This is the white shin cover of a robot's right leg, which is fixed and stands on a 40 mm square post. The cover comes down over the post from above and must overlap the boot without touching it.

Datum: the post's axis, +x toward the other leg, +y back, z above the floor. The boot's ankle is 161 mm wide and 235 mm deep at z = 300, and 155 × 128 mm at its top, z = 428. There it spans x −67 to 88 and y −42 to 86. The boot's heel collar should stay visible from behind and from the inner side. The knee is a horizontal drum, 80 mm in diameter and 94 mm long, centred at z = 590; its neck, 70 mm in diameter, reaches down to z = 528. A 2.7 mm hole for a 3.5 mm tapping screw waits in the post's rear face at z = 485. Expect pushes of 150 N. Volume: 40 a year.

Flared at the boot, slim at the knee and cut away differently on each side: that shape suits printing in PA12, with filler and paint on top. The skin is 3 mm thick and narrows to 108 × 130 mm at z = 590.

The boot's own shape, grown by 2 mm, is cut out of the inside, to keep the two painted surfaces apart. A gap of 0.6 mm would be too small: 0.3 mm of play in the collar, 25 mm from the screw, lets the cover swing 1.2 mm at z = 385, and a push from the inner side would rub the paint. On the inner side a slanted hem leaves the front one at y = −94, z = 370, where the skin clears the boot. If it started at y = −70, the boot would bulge through the skin: at y = −72, z = 372 it reaches x = 76, the skin's outer face only 74, so the cut would leave a knife edge instead of 3 mm. The hem is at z = 372 in front and drops to 314 at the outer side. Behind y = 46 it jumps to 431, above the boot's top, and on the inner side it is that high from y = −34 back. That shows the heel collar where it is wanted.

At the top, front and sides dip to about z = 554, so the knee drum shows. A square collar from z = 460 to 510 slides on the post with 0.3 mm a side and stays below the knee's neck. Ribs join it to the skin, and one screw from behind holds it.

The part in FreeCAD (millimetres):

```python
"""Right shin."""

import math

import FreeCAD as App
import Part
from FreeCAD import Vector

Y = Vector(0, 1, 0)


def pm(size, middle=0):
    return middle - size, middle + size


WALL = 3  # of every shell
KNEE_Z = 590
POCKET_Z = 164
ANKLE = [(POCKET_Z - 8, -81, 81, -178, 90, (3.4, 4)), (250, -82, 80, -170, 90, (3.4, 4)), (300, -83, 78, -146, 89, (3.8, 4)),
         (340, -85, 76, -111, 88, (4.5, 4)), (370, -86, 73, -88, 87, (4.5, 4)), (428, -88, 67, -42, 86, (4, 4))]
SHIN = [(305, -98, 98, -111, 98, (2.8, 2.6)), (590, -53, 55, -70, 60, 2.6)]
SHIN_HEM = [(-130, 372), (-84, 372, 70), (-12, 314, 60), (46, 314, 18), (46, 431, 8), (130, 431), (130, 280), (-130, 280)]
SHIN_HEEL = [(-92, 300), (-94, 370), (-34, 431, 14), (130, 431), (130, 300)]  # cut from the inner side, where the boot would bulge through
SHIN_SIDE_DIP = [(-76, 600), (-58, 578), (-5, 546, 44), (44, 578), (66, 600)]
SHIN_FRONT_DIP = [(-58, 600), (-44, 578), (0, 542, 40), (44, 578), (58, 600)]
COLLAR, COLLAR_FIT = 47, 40.6
COLLAR_Z = dict(boot=(392, 426), shin=(460, 510), thigh=(680, 730))
POST_SCREWS = dict(boot=404, shin=485, knee=KNEE_Z + 10, thigh=705)


def section(z, x0, x1, y0, y1, n0, n1):
    """A closed outline at height z. n0 and n1 say how full its y0 and y1 sides are: 2 is an ellipse, 6 nearly square."""
    x, y, fine = (x0 + x1) / 2, (y0 + y1) / 2, []
    for k in range(721):
        s, c = math.sin(k * math.pi / 360), math.cos(k * math.pi / 360)
        n = n1 if c > 0 else n0
        r = (abs(s) ** n + abs(c) ** n) ** (-1 / n)
        fine.append((x - (x1 - x) * r * s, y + (y1 - y) * r * c))
    run = [0]
    for a, b in zip(fine, fine[1:]):
        run.append(run[-1] + math.dist(a, b))
    points, i = [], 0
    for k in range(28):
        s = run[-1] * k / 28
        while run[i + 1] <= s:
            i += 1
        t = (s - run[i]) / (run[i + 1] - run[i])
        points.append(Vector(*(a + (b - a) * t for a, b in zip(fine[i], fine[i + 1])), z))
    curve = Part.BSplineCurve()
    curve.interpolate(Points=points, PeriodicFlag=True, Parameters=[float(k) for k in range(29)])
    return Part.Wire([curve.toShape()])


def rounded(first, second, depth, how):
    """Rows that close an end over depth: as a "dome", or "flat" with an edge of that radius."""
    out = []
    for f in (0.15, 0.4, 0.6, 0.8, 0.93, 1):
        t = depth * (1 - math.sqrt((1 - f * f) / (1 - 0.15 ** 2))) / (second[0] - first[0])
        z, x0, x1, y0, y1, *full = (a + (b - a) * t for a, b in zip(first, second))
        dx, dy = ((x1 - x0) / 2 * (1 - f), (y1 - y0) / 2 * (1 - f)) if how == "dome" else (abs(depth) * (1 - f),) * 2
        out.append((z, x0 + dx, x1 - dx, y0 + dy, y1 - dy, *full))
    return out


def even(rows):
    """Rows at even steps, on smooth curves that follow the given ones."""
    steps = [math.hypot(b[0] - a[0], max(abs(v - u) for u, v in zip(a[1:5], b[1:5]))) for a, b in zip(rows, rows[1:])]
    rates = [[(v - u) / h for u, v in zip(a, b)] for a, b, h in zip(rows, rows[1:], steps)]
    slopes = [rates[0], *([2 * p * q / (p + q) if p * q > 0 else 0 for p, q in zip(a, b)] for a, b in zip(rates, rates[1:])), rates[-1]]
    out, count = [], min(4 * len(rows) - 5, 22)
    for i in range(count):
        s, k = i * sum(steps) / (count - 1), 0
        while k < len(steps) - 1 and s > steps[k]:
            s, k = s - steps[k], k + 1
        t, h = s / steps[k], steps[k]
        out.append([(1 + 2 * t) * (1 - t) ** 2 * a + t * (1 - t) ** 2 * h * p + t * t * (3 - 2 * t) * b + t * t * (t - 1) * h * q
                    for a, b, p, q in zip(rows[k], rows[k + 1], slopes[k], slopes[k + 1])])
    return [out[0], *([(a + 2 * b + c) / 4 for a, b, c in zip(*three)] for three in zip(out, out[1:], out[2:])), out[-1]]


def sculpt(rows, wall=0, start=None, end=None):
    """A smooth solid through rows (z, x0, x1, y0, y1, n). start, end: (depth, "dome" or "flat") closes that end.
    With wall: the room inside, which runs past an open end."""
    rows = [(*r[:5], *(r[5] if isinstance(r[5], tuple) else (r[5], r[5]))) for r in rows]
    near = [(rows[max(k - 1, 0)], rows[min(k + 1, len(rows) - 1)]) for k in range(len(rows))]
    rows = [(r[0], *(r[i] + wall * math.hypot(1, (b[i] - a[i]) / (b[0] - a[0])) * (1 if i % 2 else -1) for i in range(1, 5)), *r[5:]) for r, (a, b) in zip(rows, near)]
    for way, how in ((1, start), (-1, end)):
        first, *rest = rows[::way]
        first = (first[0] + way * (wall if how else -bool(wall)), *first[1:])
        rows = ((rounded(first, rest[0], way * max(how[0] - wall, 2), how[1]) if how else [first]) + rest)[::way]
    return Part.makeLoft([section(*r) for r in even(rows)], True, False, False, 8)


def across(points, x0, x1):
    """A prism along x over a side view (y, z); a third number rounds that corner."""
    face = polygon(points)
    face.Placement = App.Placement(Vector(x0, 0, 0), App.Rotation(Vector(1, 1, 1), 120))
    return face.extrude(Vector(x1 - x0, 0, 0))


def through(points, y0, y1):
    """A prism along y over a front view (x, z)."""
    face = polygon(points)
    face.Placement = App.Placement(Vector(0, y0, 0), App.Rotation(Vector(1, 0, 0), 90))
    return face.extrude(Vector(0, y1 - y0, 0))


def polygon(points):
    """A face with corners (u, v) or (u, v, radius)."""
    edges, ends = [], []
    for before, corner, after in zip(points[-1:] + points[:-1], points, points[1:] + points[:1]):
        p = Vector(*corner[:2], 0)
        if len(corner) == 2:
            ends.append((p, None, p))
            continue
        a, b = (Vector(*before[:2], 0) - p).normalize(), (Vector(*after[:2], 0) - p).normalize()
        half = a.getAngle(b) / 2
        middle = p + (a + b).normalize() * (corner[2] * (1 / math.sin(half) - 1))
        ends.append((p + a * (corner[2] / math.tan(half)), middle, p + b * (corner[2] / math.tan(half))))
    for (first, middle, last), following in zip(ends, ends[1:] + ends[:1]):
        if middle:
            edges.append(Part.Arc(first, middle, last).toShape())
        if (following[0] - last).Length > 1e-6:
            edges.append(Part.LineSegment(last, following[0]).toShape())
    return Part.Face(Part.Wire(edges))


def slab(xs, ys, zs):
    return Part.makeBox(xs[1] - xs[0], ys[1] - ys[0], zs[1] - zs[0], Vector(xs[0], ys[0], zs[0]))


def rod(point, way, d, length):
    return Part.makeCylinder(d / 2, length, Vector(*point), way)


def square(size, z):
    a, b = pm(size / 2)
    return Part.makePolygon([Vector(a, a, z), Vector(b, a, z), Vector(b, b, z), Vector(a, b, z), Vector(a, a, z)])


def collar(body, low, high, screw_z, within):
    """A square collar round the post, ribs out to the shell, and a well for its screw from behind."""
    body = body.fuse(slab(pm(COLLAR / 2), pm(COLLAR / 2), (low, high)))
    body = body.fuse([s.common(within) for s in (slab(pm(120), pm(1.5), (low, high)), slab(pm(1.5), pm(140), (low, high)))]).removeSplitter()
    body = body.fuse(rod((0, 0, screw_z), Y, 13, 140).common(within)).removeSplitter()
    body = body.cut(slab(pm(COLLAR_FIT / 2), pm(COLLAR_FIT / 2), (low - 5, high + 5)))
    body = body.cut(Part.makeLoft([square(COLLAR_FIT + 2, low), square(COLLAR_FIT, low + 1)], True, True))
    body = body.cut(rod((0, 0, screw_z), Y, 3.8, 140))
    return body.cut(rod((0, COLLAR / 2, screw_z), Y, 8, 140))


def ankle(wall=0):
    return sculpt(ANKLE, wall, end=(10, "flat"))


def make_left_shin():
    shin = sculpt(SHIN)
    shin = shin.cut(sculpt(SHIN, WALL))
    shin = shin.cut(across(SHIN_HEM, -120, 120))
    shin = shin.cut(across(SHIN_HEEL, -120, -20))
    shin = shin.cut(ankle(-2))  # the cover can swing 1.2 on its collar
    shin = shin.cut(across(SHIN_SIDE_DIP, -80, 80))
    shin = shin.cut(through(SHIN_FRONT_DIP, -100, 0))
    shin = collar(shin, *COLLAR_Z["shin"], POST_SCREWS["shin"], sculpt(SHIN, WALL / 2))
    return shin.removeSplitter()


result = make_left_shin().mirror(Vector(0, 0, 0), Vector(1, 0, 0))
Part.show(result)
```
